In a robot car's gearbox, one gear must take the drive round the corner from the motor and pass it on, 3:1 slower at the first mesh and 4:1 at the next. Heights count from the motor's axis, along a fixed 2 mm steel pin that crosses it at right angles.

- Motor pinion: nylon, 8 teeth, module 0.5, 20°, shift +0.3, tip radius 2.6 mm. It lies 5.4 to 10.3 mm from the pin's axis.
- A boss round the pin, at -4.1 mm, can carry the gear.
- Driven gear: nylon, 36 teeth, module 0.5, shift -0.3, 11.25 mm away, from -0.5 to +1.5 mm.
- Another gear turns on the same pin, eight times slower, and needs a seat at +3.1 mm.
- A shaft of 5.4 mm stands 11.25 mm away, below -0.65 mm.
- 3200 rpm, greased, 0.009 N m when the wheel is blocked.

Yearly need: 40,000.

Both neighbours are nylon, so I mould this gear in acetal: unlike plastics wear each other less, and acetal runs well on a steel pin.

The 3:1 step needs 24 face teeth. A face tooth fits its pinion differently at each radius, so the flanks change slope from 5.8 to 6.9 mm, and the band is kept that short. The teeth stand 1.05 mm high on a 1.4 mm web. Their mesh pushes the gear away from the motor, down onto the boss, so it needs no other thrust face.

The 4:1 step needs a pinion of 9 teeth. Its root leaves 0.6 mm of wall round the 2.08 mm bore. That is thin, but the tooth force is only 0.009 / 0.00225 = 4 N.

The gear above turns at another speed. A 3.3 mm hub stands 0.3 mm proud of the pinion's teeth and carries it, so the tooth ends don't rub.

CAD program (CadQuery, mm):

```python
"""Crown gear. Its back, which lies on the boss 4.1 mm under the motor's axis, is z = 0."""

import math
import cadquery as cq

PIN_D = 2
RUN = 0.08
LEAD_IN = 0.3
MODULE, PRESSURE_ANGLE, SHIFT, BACKLASH = 0.5, 20, 0.3, 0.1
FAST_FORM = (SHIFT, 1.25, 1.15)
MOTOR_TEETH, CROWN_TEETH = 8, 24
CROWN_PINION_TEETH = 9
CROWN_RATIO = CROWN_TEETH / MOTOR_TEETH
CROWN_Z = -4.1
THIRD_Z = 3.1
CROWN_HUB_D = 3.3
THRUST_H = 0.3
CROWN_INNER_R, CROWN_OUTER_R, CROWN_ROOT, CROWN_TIP = 5.8, 6.9, 2.7, 1.65  # root and tip under the motor's axis


def polar(radius, degrees):
    return radius * math.cos(math.radians(degrees)), radius * math.sin(math.radians(degrees))


def half_tooth(teeth, shift, radius):
    """Half the angle that an involute tooth takes up at this radius, in degrees."""
    angle, pitch = math.radians(PRESSURE_ANGLE), MODULE * teeth / 2
    thickness = MODULE * (math.pi / 2 + 2 * shift * math.tan(angle)) - BACKLASH / 2
    there = math.acos(min(pitch * math.cos(angle) / radius, 1))
    return math.degrees(thickness / (2 * pitch) + math.tan(angle) - angle - math.tan(there) + there)


def spur(teeth, form):
    """A spur gear's outline with a tooth on +x."""
    pitch, (shift, over, under) = MODULE * teeth / 2, form
    root, tip = pitch - MODULE * under, pitch + MODULE * over
    start = max(root, pitch * math.cos(math.radians(PRESSURE_ANGLE)))
    middle = 0.6 * start + 0.4 * tip
    foot, waist, land = [half_tooth(teeth, shift, r) for r in (start, middle, tip)]
    step = 360 / teeth
    outline = cq.Workplane("XY").moveTo(*polar(root, -foot))
    for k in range(teeth):
        at = k * step
        if start > root:
            outline = outline.lineTo(*polar(start, at - foot))
        outline = (
            outline.threePointArc(polar(middle, at - waist), polar(tip, at - land))
            .lineTo(*polar(tip, at + land))
            .threePointArc(polar(middle, at + waist), polar(start, at + foot))
        )
        if start > root:
            outline = outline.lineTo(*polar(root, at + foot))
        outline = outline.lineTo(*polar(root, at + step - foot))
    return outline.close()


def crown_tooth():
    """A face tooth on +x, standing on z = 0. At each radius it is the rack that the motor pinion rolls on there."""
    base = MODULE * MOTOR_TEETH / 2 * math.cos(math.radians(PRESSURE_ANGLE))
    height = CROWN_ROOT - CROWN_TIP
    sections = []
    for radius in (CROWN_INNER_R, CROWN_OUTER_R):
        rolls = radius / CROWN_RATIO
        slope = math.tan(math.acos(base / rolls))
        half = rolls * math.radians(180 / MOTOR_TEETH - half_tooth(MOTOR_TEETH, SHIFT, rolls)) - BACKLASH / 2
        foot, top = half + slope * (CROWN_ROOT - rolls), half - slope * (rolls - CROWN_TIP)
        points = [(-foot, 0), (foot, 0), (top, height), (-top, height)]
        sections.append(cq.Wire.makePolygon([cq.Vector(radius, y, z) for y, z in points], close=True))
    return cq.Solid.makeLoft(sections, True)


def bore(diameter, length):
    """A gear's bore up from z = 0, with a lead-in at its foot."""
    radius = diameter / 2
    return (
        cq.Workplane("XZ")
        .polyline([(0, 0), (radius + LEAD_IN / 2, 0), (radius, LEAD_IN), (radius, length), (0, length)])
        .close()
        .revolve(360, (0, 0, 0), (0, 1, 0))
    )


web, length = -CROWN_ROOT - CROWN_Z, THIRD_Z - CROWN_Z
tooth = crown_tooth()
teeth = (
    cq.Workplane("XY", origin=(0, 0, web))
    .polarArray(0, 0, 360, CROWN_TEETH)
    .eachpoint(lambda place: tooth.moved(place))
)
result = (
    cq.Workplane("XY")
    .circle(CROWN_OUTER_R + 0.2)
    .extrude(web)
    .union(teeth)
    .union(spur(CROWN_PINION_TEETH, FAST_FORM).extrude(length - THRUST_H))
    .union(cq.Workplane("XY").circle(CROWN_HUB_D / 2).extrude(length))  # the third gear rides on it
    .cut(bore(PIN_D + RUN, length))
)
```
